Design the button a child presses to switch a small toy quadcopter on, and holds down to stop it. It passes the push through the canopy to a switch on the board beneath.

Datum: underside of the canopy on the button's axis, z up, mm.

- Canopy: 0.8 thick, with a hole 10.3 across.
- Switch: plunger 2.5 across, its top at z -5.4; travel 0.25 at 3.5 N.
- An aerial wire ends 7.5 from the axis at z -2.3.
- The button must stand above the canopy to be found by touch, and cannot be pulled out from above.
- The canopy must never hold the switch down, whatever the tolerances.
- A thumb may press with 30 N.
- It is put in from below before the canopy is closed. 200,000 a year.

It is moulded in ABS as a turned shape: a shallow cap with walls about 1 mm thick, a flange round its foot and a stem in the middle.

The cap is 10 mm across, which leaves 0.15 mm all round in the hole, and its crown stands 0.7 mm above the canopy. That is more than the 0.25 mm travel, so the button stays proud when pressed. The 12 mm flange overlaps the hole's edge by 0.8 mm and traps the button, yet stays 1.5 mm clear of the aerial.

The button stands on the switch. Its flange lies 0.4 mm below the canopy, so the shells may be up to 0.4 mm out before they preload the plunger. The stem is 2.2 mm across at its end; 30 N on 3.8 mm² is 8 MPa, far below what ABS bears.

The part in FreeCAD (millimetres):

```python
"""Power button."""

import FreeCAD as App
import Part
from FreeCAD import Vector
from math import atan2, cos, radians, sin, tan

WALL = 0.8  # of the two shells
COVER_T = 1.0  # of the button's walls and flange
DRAFT = 1.0  # degrees, on walls
RIB_DRAFT = 0.6  # degrees, on ribs, bosses and bores
CANOPY_TOP = 37.3
CANOPY_UNDER = CANOPY_TOP - WALL
BUTTON_D = 10
BUTTON_TOP = 38
BUTTON_CROWN = 0.6
BUTTON_FLANGE_D = 12
BUTTON_STEM_D = 2.2
BUTTON_FLOAT = 0.4  # over the flange, so that the canopy never holds the switch down
BUTTON_Z = CANOPY_UNDER - BUTTON_FLOAT
BOARD_Z, BOARD_T = 23.3, 0.8
BOARD_TOP = BOARD_Z + BOARD_T
SWITCH_H = 7


def lean(height, angle=DRAFT):
    return height * tan(radians(angle))


def make_power_button():
    """It stands on the switch; its origin is the upper face of the flange, which keeps it under the canopy."""
    top, r = BUTTON_TOP - BUTTON_Z, BUTTON_D / 2
    edge, stem = top - BUTTON_CROWN, BOARD_TOP + SWITCH_H - BUTTON_Z
    points = [Vector(x, 0, z) for x, z in (
        (0, top), (0, stem), (BUTTON_STEM_D / 2, stem), (BUTTON_STEM_D / 2 + lean(top - stem, RIB_DRAFT), top - COVER_T - 0.05),  # stem
        (r - COVER_T, edge - COVER_T + 0.15), (r - COVER_T + lean(2), -COVER_T), (BUTTON_FLANGE_D / 2, -COVER_T), (BUTTON_FLANGE_D / 2 - lean(COVER_T), 0), (r, 0), (r - lean(edge), edge))]

    # the crown is a spherical cap, level at the axis
    rim = r - lean(edge)
    crown_r = (rim ** 2 + BUTTON_CROWN ** 2) / (2 * BUTTON_CROWN)
    half = atan2(BUTTON_CROWN, rim)
    middle = Vector(crown_r * sin(half), 0, top - crown_r + crown_r * cos(half))
    crown = Part.Arc(points[-1], middle, points[0]).toShape()

    profile = Part.Face(Part.Wire(Part.makePolygon(points).Edges + [crown]))
    return profile.revolve(Vector(0, 0, 0), Vector(0, 0, 1), 360)


result = make_power_button()
Part.show(result)
```
